A sample tube loops over a moving needle arm and must be gripped on the arm, so that the loop travels with it.

The datum is the arm's top face at the axis of the column it slides on; x runs along the arm, y across, z up.
1. The tube is 1.6 mm across, in a rubber grommet for a 4 mm hole in 1.5 mm sheet. It runs along x, and should be held near x = 40, at y = 9, z = 22.
2. The column is 10 mm across and rises up to 50 mm through the arm. Never touch it.
3. The arm is 15 mm wide. It offers an M3 thread at x = 13.8 and a 2 mm pin at x = 31.6 that stands 1.5 mm proud.
4. A pocket with electronics begins at x = 43.3.
5. Solvent splashes; 400 a year.

A strip of 1.52 mm stainless 304, cut by laser and bent up at both ends, does this without a tool of its own, and solvents do not harm it. The base is 11 mm wide and lies within the arm's top.

The far ear, at x = 41, is 27 mm high. The tube runs off to one side, so a wing widens this ear to y = 14 above z = 17, and the 4 mm hole for the grommet is in it. The near ear is 12 mm high.

One slot, 3.4 mm wide, takes both screw and pin. The screw stands at its near end and the pin at its far end, where the round end closes in on it and keeps the guide from turning. The pin also stops it sliding toward the column: the near ear is 0.9 mm off, and cannot be screwed down closer than 0.8.

The part in build123d (millimetres):

```python
"""Tube guide."""

import math
from build123d import *

X, Y, Z = Vector(1, 0, 0), Vector(0, 1, 0), Vector(0, 0, 1)
CLEARANCE = {2: 2.4, 2.5: 2.9, 3: 3.4, 4: 4.5}
DRILL_POINT = 118
CONE = math.tan(math.radians(90 - DRILL_POINT / 2))  # the slope of a drill's point
STRIP_T, STRIP_R = 1.52, 1.6
GUIDE_X, GUIDE_W, GUIDE_EARS, GUIDE_SCREW_X = (5.9, 41), 11, (12, 27), 13.8
GUIDE_SLOT_END = 31
GUIDE_WING_Y, GUIDE_WING_Z = 14, 17  # the tall ear's wing
TUBE_HOLE = 4
TUBE_HOLE_AT = (9, 22)


def outline(corners, plane=Plane.XY):
    """A sketch through corners (u, v) or (u, v, radius)."""
    with BuildSketch() as shape:
        Polygon(*[c[:2] for c in corners], align=None)
        for u, v, radius in (c for c in corners if len(c) > 2):
            fillet(shape.vertices().sort_by_distance((u, v, 0))[0], radius)
    return plane * shape.sketch


def box_corners(u0, u1, v0, v1):
    return [(u0, v0), (u1, v0), (u1, v1), (u0, v1)]


def point_length(d):
    return d / 2 * CONE


def drilled(at, along, d, depth, lead=0.0, point=False):
    """A hole from at, with a 45 degree lead-in and the drill's point if asked."""
    mouth = [(d / 2 + lead, 0), (d / 2, lead)] if lead else [(d / 2, 0)]
    frame = Plane(at, z_dir=along)
    section = outline([(0, 0), *mouth, (d / 2, depth), (0, depth + point * point_length(d))], Plane(at, x_dir=frame.x_dir, z_dir=-frame.y_dir))
    revolve(section, Axis(at, along), mode=Mode.SUBTRACT)


def fold(centre, first, second, along, t, r):
    """A 90 degree bend about centre, from the side `first` to the side `second`, as long as `along`."""
    with BuildSketch() as ring:
        Circle(r + t)
        Circle(r, mode=Mode.SUBTRACT)
        Rectangle(r + t, r + t, align=Align.MIN, mode=Mode.INTERSECT)
    extrude(Plane(centre, x_dir=first, z_dir=first.cross(second)) * ring.sketch, along.length, dir=along)


half, reach, (low, high) = GUIDE_W / 2, STRIP_T + STRIP_R, GUIDE_EARS
short = [(-half, reach), (half, reach), (half, low, 1), (-half, low, 1)]
tall = [(-half, reach), (half, reach), (half, GUIDE_WING_Z, 1), (GUIDE_WING_Y, GUIDE_WING_Z, 2), (GUIDE_WING_Y, high, 2), (-half, high, 1)]
with BuildPart() as guide:
    with BuildSketch():
        add(outline(box_corners(GUIDE_X[0] + reach, GUIDE_X[1] - reach, -half, half)))
        with Locations(((GUIDE_SCREW_X + GUIDE_SLOT_END) / 2, 0)):
            SlotCenterToCenter(GUIDE_SLOT_END - GUIDE_SCREW_X, CLEARANCE[3], mode=Mode.SUBTRACT)
    extrude(amount=STRIP_T, dir=Z)
    for x, ear, way in zip(GUIDE_X, (short, tall), (-X, X)):
        fold(Vector(x, -half, reach) - way * reach, -Z, way, Y * GUIDE_W, STRIP_T, STRIP_R)
        extrude(outline(ear, Plane.YZ.offset(x)), STRIP_T, dir=-way)
    drilled((GUIDE_X[1], *TUBE_HOLE_AT), -X, TUBE_HOLE, STRIP_T)

result = guide.part
```
